- One end wall of a sweeper's dust filter box: the end through which the filter slides in and out like a drawer.
- Datum: the box's floor, and the middle of the wall.
- The box is 250 mm wide inside. A flat cover rests on its walls 350 mm above the floor.
- The filter is 245 mm wide and 50 mm high. Its underside runs 245 mm above the floor, on rails that belong to the side walls.
- The filter's front flange, 269 mm wide, reaches from 236 to 321 mm above the floor. It seals against this wall all round.
- One M6 screw through that flange, in the middle and 310 mm above the floor, holds the filter shut. It is undone at every cleaning.
- Load: light suction only. Dusty and damp.
- 300 a year.

This wall carries almost nothing, but it must be flat round the opening and airtight. Laser-cut S235 of 1.5 mm is enough, and it welds to the floor and the side walls.

The opening is 247 × 51.5 mm. The filter passes with 1 mm at each side, 0.5 below and 1 above, while its flange overlaps the edge all round. The wall is 280 mm wide, 15 mm more than the box's inside at each edge, so the 269 mm flange seats wholly on it.

The top is bent outward into a 26 mm flange at 350 mm, where the cover lies.

A thread cut in 1.5 mm sheet would soon strip under repeated use. The screw's hole is therefore 8.7 mm, for a pressed-in M6 nut.

CAD program (CadQuery, mm):

```python
"""Filter mouth. Drawn lying down: y runs up the wall from the box's floor, x = 0 is its middle, and z points out of the box from its inner face."""

import cadquery as cq

FRAME_Z = 380
FILTER_SIZE = (250, 470)
FILTER_Z = 730
FILTER_FLANGE = 26
FILTER_T = 1.5
CASSETTE_Z = 625
CASSETTE_H = 50
FILTER_LOCK_Z = 690
CLINCH = {4: (7.9, 2, 5.4), 5: (8.7, 2, 6.4), 6: (11, 4, 8.7)}  # clinch nuts: body, its height, shank
SHANK = {d: size[2] for d, size in CLINCH.items()}


def filter_wall(half):
    high = FILTER_Z - FRAME_Z - 2 * FILTER_T
    t = FILTER_T
    return (
        cq.Workplane("YZ")
        .moveTo(0, 0)
        .lineTo(high, 0)
        .tangentArcPoint((high + 2 * t, 2 * t), relative=False)
        .lineTo(high + 2 * t, 2 * t + FILTER_FLANGE)
        .lineTo(high + t, 2 * t + FILTER_FLANGE)
        .lineTo(high + t, 2 * t)
        .tangentArcPoint((high, t), relative=False)
        .lineTo(0, t)
        .close()
        .extrude(half, both=True)
        .edges("|Y and >Z")
        .fillet(4)
    )


def make_filter_mouth():
    half, low = FILTER_SIZE[0] / 2, CASSETTE_Z - FRAME_Z
    window = (
        cq.Workplane("XY", origin=(0, 0, -1))
        .moveTo(0, low + (CASSETTE_H + 0.5) / 2)
        .rect(2 * (half - 1.5), CASSETTE_H + 1.5)
        .extrude(4)
    )
    lock_hole = (
        cq.Workplane("XY", origin=(0, 0, -3))
        .moveTo(0, FILTER_LOCK_Z - FRAME_Z)
        .circle(SHANK[6] / 2)
        .extrude(6)
    )
    return filter_wall(half + 15).cut(window).cut(lock_hole)


result = make_filter_mouth()
```
